A mower's engine runs at 3,000 rpm and drives a 1.5 kW alternator through one A-section V-belt, 13 × 8 mm. The alternator has a 71 mm pulley and should turn at 5,000 to 5,500 rpm. We need the pulley on the engine's 22.225 mm shaft, which has a 4.76 mm key. Measured down from the engine's mounting face, a shaft shoulder lies at 2 mm, the belt's middle at 16 mm and the top of the blade's hub at 25 mm. The blade's bolt squeezes everything between hub and shoulder. The engine is lowered with its pulley on, through a 140 mm hole in a plate that fills the first 4.76 mm below that face. Volume is 400 a year.

The speed sets the size: 125 mm of pitch diameter gives 3,000 × 125/71 = 5,280 rpm. The outside is then 131.6 mm, which passes the 140 mm hole with 4 mm to spare all round. The belt runs at 19.6 m/s. At about 65% efficiency the alternator takes 2.3 kW to give 1.5, which asks only about 120 N of pull.

The pulley is also a spacer in the blade's clamped stack. Its hub is 23 mm long, exactly from shoulder to blade hub, and 40 mm across to carry the bolt's force. The rim is only 18 mm wide and sits at the lower end, which puts the groove's middle at 16 mm and leaves 2 mm under the plate.

The groove has a 38° angle and is 12 mm deep, so the belt wedges on its flanks and never touches the floor. The pulley is turned from a slice of C45 bar, broached for the key and zinc-plated.

The model, in CadQuery:

```python
"""Engine pulley. z points up from its lower end, which rests on the blade's hub, 25 mm below the engine's mounting face."""

import math
import cadquery as cq

CRANKSHAFT_D = 22.225
CRANKSHAFT_KEY = 4.76
BELT_W = 13
BELT_ABOVE = 3.3
GROOVE_ANGLE = 38
GROOVE_DEPTH = 12
ENGINE_PULLEY = 125
PULLEY_W = 18
PULLEY_HUB_L = 23


def turned(*corners):
    """A solid about z from corners (radius, z)."""
    return cq.Workplane("XZ").polyline(corners).close().revolve(360, (0, 0, 0), (0, 1, 0))


def keyed_bore(part, d, key, length):
    """Bores the part for a shaft and its parallel key, with lead-ins."""
    r = d / 2 + 0.015
    shaft = turned((0, 0), (r + 0.5, 0), (r, 0.5), (r, length - 0.5), (r + 0.5, length), (0, length))
    keyway = cq.Workplane("XY").box(key_top(d, key) + 0.3, key, length, centered=(False, True, False))
    return part.cut(shaft).cut(keyway)


def key_top(d, key):
    return d / 2 + round(0.42 * key, 1)


pitch_d = ENGINE_PULLEY
bore = CRANKSHAFT_D
key = CRANKSHAFT_KEY

top, mid = pitch_d / 2 + BELT_ABOVE, PULLEY_W / 2
floor = BELT_W / 2 - GROOVE_DEPTH * math.tan(math.radians(GROOVE_ANGLE / 2))
sheave = (
    cq.Workplane("XY")
    .circle(top).extrude(PULLEY_W)
    .union(cq.Workplane("XY").circle(bore / 2 + 9).extrude(PULLEY_HUB_L))
    .cut(turned((top, mid - BELT_W / 2), (top, mid + BELT_W / 2), (top - GROOVE_DEPTH, mid + floor), (top - GROOVE_DEPTH, mid - floor)))
)

result = keyed_bore(sheave, bore, key, PULLEY_HUB_L)
```
